Three folded legs carry a honey press, and near the table each pair is tied together by one of these so that the feet can't spread.

Take the press's axis as the origin, x along the line from leg to leg and y outward. Each leg offers the flat inner face of a flange. It runs from its free edge at x = ±109.7, y = 87.9 to the leg's inner corner at x = ±138.7, y = 80.1, so it lies 15 degrees off the x direction. The part is welded to these two faces, just above the table, and mustn't touch the table itself. A bowl stands in front of one of them and has to get as close as it can. The loads are small: about 30 N sideways at a foot, plus knocks. It gets wet and is never painted. 9,000 are needed a year.

A straight rod would touch each flange only at a point, because the faces lie 15 degrees off its line. So I bend the last 11 mm at both ends by 15 degrees. They then lie flat along the flanges, with about 10 mm of contact to weld.

The load of some 30 N asks for little: 5 mm 304 rod carries it along its length at under 2 MPa. Rod also lies low behind the bowl and has no ledge to hold honey.

It is cut and bent on the wire bender, with one radius of 9 mm for both bends. The bends are centred 114 mm from the middle, just past the flanges' free edges, so the straight part clears those edges. Over its ends the brace measures about 250 mm.

CAD program (CadQuery, mm):

```python
"""Brace.

The origin is the middle of the straight part's centre line, 84.1 mm out from the press's axis and 4.5 mm above the table.
Here y points inward, towards that axis, so the ends bend inward.
"""

from math import cos, radians, sin, tan
import cadquery as cq

BRACE_D = 5
BRACE_HALF = 114
BRACE_END, BRACE_ANGLE, BRACE_BEND = 11, 15, 9  # ends bent to lie along the legs' flanges

c, s = cos(radians(BRACE_ANGLE)), sin(radians(BRACE_ANGLE))
x, y = BRACE_HALF + BRACE_END * c, BRACE_END * s
t = BRACE_BEND * tan(radians(BRACE_ANGLE / 2))  # from a corner to where its bend starts

path = (
    cq.Workplane("XY")
    .moveTo(-x, y)
    .lineTo(-BRACE_HALF - t * c, t * s)
    .tangentArcPoint((-BRACE_HALF + t, 0), relative=False)
    .lineTo(BRACE_HALF - t, 0)
    .tangentArcPoint((BRACE_HALF + t * c, t * s), relative=False)
    .lineTo(x, y)
    .wire()
)

brace = (
    cq.Workplane(cq.Plane(origin=(-x, y, 0), xDir=(0, 0, 1), normal=(c, -s, 0)))
    .circle(BRACE_D / 2)
    .sweep(path)
)

result = brace
```
